Each wheel shaft of the robot runs in two bearings, one in the body's side wall and one in a plate inside it. Four of these parts hold plate and wall apart and, above all, keep the two bearings in line.

From the wall's outer face: the wall spans 0 to 3 mm, the plate 70 to 76 mm. Both have reamed 9 mm holes at the four places. Seen from the axle, along and across the belt, these are (-58, ±59) and (85, ±48) mm. M6 screws come in from both outer sides, each with a 3 mm thick washer.

A drive belt passes between; its back runs 9.9 mm from the centre line of the nearest places. The inner bearing pushes the plate sideways with up to 900 N, shared by the four. The space is dry. The plate is taken off for belt changes. Quantity: 400 a year.

Screws in clearance holes would let the plate shift, so the part itself must locate. Each end has a pilot of 8.98 mm, 2.5 mm long, which stands in the reamed hole and stops short of the far face, so the screw clamps the shoulder and not the pilot.

The length between shoulders is 67 mm, and the plate stands square only if all four match, so both ends are faced on a lathe. The body stays 16 mm, the size of the bar as bought, which saves turning it and leaves 1.9 mm to the belt's back.

Each spacer takes about 225 N. Bent between two clamped ends that is 225 x 67 / 2 = 7.5 N m, or 19 MPa where it is tapped, so 6061-T6 is ample. M6 threads 17 mm deep at each end give long engagement in aluminium, for a plate that comes off again.

The model, in FreeCAD:

```python
"""Plate spacer. The shoulder that bears on the wall lies on z = 0, 3 mm in from the wall's outer face; z points to the plate."""

import FreeCAD as App
import Part
from FreeCAD import Vector

WALL_T = 3
PITCH = {2: 0.4, 3: 0.5, 4: 0.7, 5: 0.8, 6: 1, 8: 1.25}
CHAMFER = 0.5
DRIVE_PLATE_U = 70
SPACER_D, SPACER_THREAD = 16, 17
PILOT_D, PILOT_L, PILOT_PLAY, PILOT_EDGE = 9, 2.5, 0.02, 0.3  # the spacers' ends stand in reamed holes, which keeps the two bearings in line
SPACER_L = DRIVE_PLATE_U - WALL_T


def half_section(points):
    """Radii and heights, to be revolved about z."""
    corners = [Vector(r, 0, z) for r, z in points]
    return Part.Face(Part.makePolygon(corners + corners[:1]))


def holes(part, points, d):
    """Through holes along z, in the given part."""
    return part.cut([Part.makeCylinder(d / 2, 400, Vector(x, y, -200)) for x, y in points])


def blind(part, points, d, depth):
    """Holes up from the given points, in the given part."""
    return part.cut([Part.makeCylinder(d / 2, depth, Vector(*p)) for p in points])


PILOT_R = (PILOT_D - PILOT_PLAY) / 2
SPACER_END = [(PILOT_R - PILOT_EDGE, -PILOT_L), (PILOT_R, PILOT_EDGE - PILOT_L), (PILOT_R, 0), (SPACER_D / 2 - CHAMFER, 0), (SPACER_D / 2, CHAMFER)]

profile = half_section([(0, -PILOT_L), *SPACER_END, *[(r, SPACER_L - z) for r, z in SPACER_END[::-1]], (0, SPACER_L + PILOT_L)])
spacer = profile.revolve(Vector(0, 0, 0), Vector(0, 0, 1), 360)
spacer = holes(spacer, [(0, 0)], 6 - PITCH[6])
spacer = blind(spacer, [(0, 0, -PILOT_L), (0, 0, SPACER_L + PILOT_L - SPACER_THREAD)], 6, SPACER_THREAD)

result = spacer.removeSplitter()
Part.show(result)
```
